- Lower front cover of a humanoid robot's torso. It hides the power board, and comes off when a fuse has to be changed.
- Datum: waist axis and waist face; x forward, y left, z up.
- Frame plate edges carry it: M3 threads facing forward at x = 56, z = 39 and x = 68, z = 80, each at y = ±49.
- Back cover: meets it on the plane x = −27.
- Chest cover: meets it along a line through y, z = (0, 133), (37, 132), (64, 75), (92, 70) on that plane, falling 3° toward the front.
- A red badge, 5 mm thick and up to 74 mm wide, sits at z = 82 to 120 with its back at x = 87.
- Underneath, a fixed waist drive of 86 mm diameter stands up to z = −1, while the cover turns round it through 320°.
- Knocks from furniture, indoors. 300 a year.

This cover is curved both ways and needs screw bosses and a badge seat on its inside. Injection moulding makes all of that in one piece. PC-ABS stands knocks, and black material needs no paint.

The wall is 2.5 mm, and 2 mm behind the badge; under the badge's tips it grows to about 3.6 mm, where the badge hides any sink mark. Four conical bosses reach back to the frame edges, 10 mm across at the seat and wider toward the skin, so they leave the mould. Deep wells from the front take the M3 screws, so four screws free the cover for a fuse change. The badge sits in a pocket with 0.3 mm clearance round its outline. The skin curves back at the sides, and from about 32 mm off the middle it lies behind the pocket's floor, so a pocket cut into the skin alone would leave the badge's tips about 1 mm off it with no rim. A raised seat therefore carries the tips at x = 87. Its rim reaches x = 88.5, so the pocket is at least 1.5 mm deep all round.

The lower edge hangs to about z = −12, and is about 54 mm from the axis at its nearest. That clears the 43 mm radius of the waist drive by about 8 mm inside the wall.

The upper seam and lower edge lean 3°, so that cavity and core close on each other without rubbing. The seam stands back by half of a 0.5 mm gap, measured upright. Across its two steep flanks that alone would leave only 0.2 mm, which moulding tolerances can close, so this cover's flanks go in by another 0.3 mm, square to the edge, which makes the gap 0.5 mm there too. The gate lies under the lower edge, which touches nothing.

The part in CadQuery (millimetres):

```python
"""Belly shell."""

import math
import cadquery as cq

PARTING_X = -27
SEAM = 0.5
SEAM_FLANK = 0.33  # the belly's steep flanks go in by so much more in y, or 0.3 square to the edge, where the upright gap leaves only 0.2
SHUT = math.tan(math.radians(3))  # the lean of a moulding's open edges, along which cavity and core shut on each other
COVER_WALL = 2.5
TORSO = [(-12, 56, 62, -68), (8, 68, 79, -88), (65, 92, 89, -108), (110, 103, 89, -116), (160, 115, 78, -118), (212, 122, 62, -112), (243, 121, 42, -98), (264, 108, 12, -76), (284, 62, -8, -58)]  # z, half width, front, back
BELLY_SEAM = [(0, 133.5), (37, 132), (64.5, 75), (150, 59)]  # y, z on the parting, from where it leans in
HEM_RISE = 1.2  # the lower edge lies so much higher in the middle than at the flanks
ACCENT = [(24, 82), (37, 110), (31, 120)]
ACCENT_X = 87
ACCENT_RIM = 1.5  # the least depth of the badge's pocket
FRAME_Y = 46
PLATE_T = 6
SHELL_SCREWS = [(56, 39), (68, 80)]
FAR = 200


def section(z, half, front, mid, slope, power=2.7):
    """The outline across Z at z: 2 * half wide at x = mid, and closed at the front. power: 2 an ellipse, 3 full, 6 nearly square. The flanks lean in from mid by slope, the draft."""
    high = front - mid
    lean = min(slope * high, 0.6 * half)
    fine = []
    for k in range(401):
        t = k * math.pi / 400
        r = math.sin(t) ** (2 / power) if 0 < k < 400 else 0
        y = (half - lean * r) * math.copysign(abs(math.cos(t)) ** (2 / power), math.cos(t))
        fine.append(cq.Vector(mid + high * r, y, z))
    run = [0]
    for a, b in zip(fine, fine[1:]):
        run.append(run[-1] + (b - a).Length)
    points = [fine[0]]
    for k in range(1, 12):
        s = run[-1] * k / 12
        i = sum(r <= s for r in run) - 1
        points.append(fine[i] + (fine[i + 1] - fine[i]) * ((s - run[i]) / (run[i + 1] - run[i])))
    points.append(fine[-1])
    ways = [cq.Vector(way * high, -lean, 0).normalized() * (run[-1] / 12) for way in (1, -1)]
    curve = cq.Edge.makeSpline(points, tangents=ways, parameters=list(range(13)), scale=False)
    return cq.Wire.assembleEdges([curve, cq.Edge.makeLine(cq.Vector(mid, -half, z), cq.Vector(mid, half, z))])


def even(rows):
    """Rows at even steps, on curves that pass through the given ones and never overshoot them: a loft through uneven sections bulges."""
    steps = [math.hypot(b[0] - a[0], max(abs(v - u) for u, v in zip(a[1:], b[1:]))) for a, b in zip(rows, rows[1:])]
    rates = [[(v - u) / h for u, v in zip(a, b)] for a, b, h in zip(rows, rows[1:], steps)]
    slopes = [rates[0], *([2 * p * q / (p + q) if p * q > 0 else 0 for p, q in zip(a, b)] for a, b in zip(rates, rates[1:])), rates[-1]]
    out, count = [], min(max(round(sum(steps) / 15), 20), 40)
    for i in range(count):
        s, k = i * sum(steps) / (count - 1), 0
        while k < len(steps) - 1 and s > steps[k]:
            s, k = s - steps[k], k + 1
        t, h = s / steps[k], steps[k]
        out.append([(1 + 2 * t) * (1 - t) ** 2 * a + t * (1 - t) ** 2 * h * p + t * t * (3 - 2 * t) * b + t * t * (t - 1) * h * q for a, b, p, q in zip(rows[k], rows[k + 1], slopes[k], slopes[k + 1])])
    return out


def trunk(wall=0.0, draft=1.5):
    """The front of the torso, or with a wall, the room in it, which runs 1 past the open ends and the parting."""
    rows, past = TORSO, 1 if wall else 0
    if wall:
        inner = []
        for k, row in enumerate(rows):
            a, b = rows[max(k - 1, 0)], rows[min(k + 1, len(rows) - 1)]
            half, front, back = (wall * math.hypot(1, (b[i] - a[i]) / (b[0] - a[0])) for i in (1, 2, 3))
            inner.append((row[0], row[1] - half, row[2] - front, row[3] + back))
        rows = inner
    rows = even([(rows[0][0] - past, *rows[0][1:]), *rows[1:-1], (rows[-1][0] + past, *rows[-1][1:])])
    wires = []
    for k, (z, half, front, _) in enumerate(rows):
        a, b = rows[max(k - 1, 0)], rows[min(k + 1, len(rows) - 1)]
        steep = min(math.hypot(1, abs(b[1] - a[1]) / (b[0] - a[0])), 4)
        wires.append(section(z, half, front, PARTING_X - past, math.tan(math.radians(draft)) * steep))
    return cq.Workplane(obj=cq.Solid.makeLoft(wires))


def mirrored(half):
    return [*half, *((-y, z) for y, z in reversed(half) if y)]


def outline(x, half):
    """A polygon in y, z at x, from its half."""
    return cq.Wire.makePolygon([cq.Vector(x, y, z) for y, z in mirrored(half)], close=True)


def under_hem():
    """What lies under the lower edge of the front."""
    z, half, front, _ = TORSO[0]
    sag = SHUT * (front - PARTING_X) - HEM_RISE
    x0 = PARTING_X - 2
    hem = outline(x0, [(0, z - sag), (2 * half, z + sag + SEAM), (2 * half, z - 30)])
    return cq.Workplane(obj=cq.Solid.extrudeLinear(hem, [], cq.Vector(FAR - x0, 0, SHUT * (FAR - x0))))


def below_belly_seam(shift):
    """It falls toward the front, and its steep flanks draw in and stand back by SEAM_FLANK."""
    ends = [
        outline(PARTING_X + run, [*((y and y - SEAM_FLANK - SHUT * run / 2, z + shift - SHUT * run) for y, z in BELLY_SEAM), (150, -40)])
        for run in (-20, 140)
    ]
    return cq.Workplane(obj=cq.Solid.makeLoft(ends, True))


def accent(grow, x0, x1):
    """The badge's outline, grown all round, from x0 to x1."""
    return (
        cq.Workplane("YZ", origin=(x0, 0, 0))
        .polyline(mirrored(ACCENT))
        .close()
        .offset2D(grow, "intersection")
        .extrude(x1 - x0)
        .edges("|X")
        .fillet(4 + grow)
    )


def turned(profile):
    """A profile in x, radius, revolved about X."""
    return cq.Workplane("XY").polyline(profile).close().revolve(360, (0, 0, 0), (1, 0, 0))


screw_places = [(x, k * (FRAME_Y + PLATE_T / 2), z) for x, z in SHELL_SCREWS for k in (1, -1)]
boss = turned([(0, 0), (0, 5), (50, 6.5), (50, 0)])
well = turned([(-1, 0), (-1, 1.7), (2, 1.7), (2, 3.2), (50, 4.8), (50, 0)])

room = trunk(COVER_WALL)
for place in screw_places:
    room = room.cut(boss.translate(place))

shell = trunk().cut(under_hem()).intersect(below_belly_seam(-SEAM / 2)).cut(room)
shell = shell.union(accent(2.5, ACCENT_X - 2, ACCENT_X + ACCENT_RIM))  # carries and rims the badge's tips, where the skin curves back
shell = shell.cut(accent(0.3, ACCENT_X, 110))
for place in screw_places:
    shell = shell.cut(well.translate(place))

result = shell
```
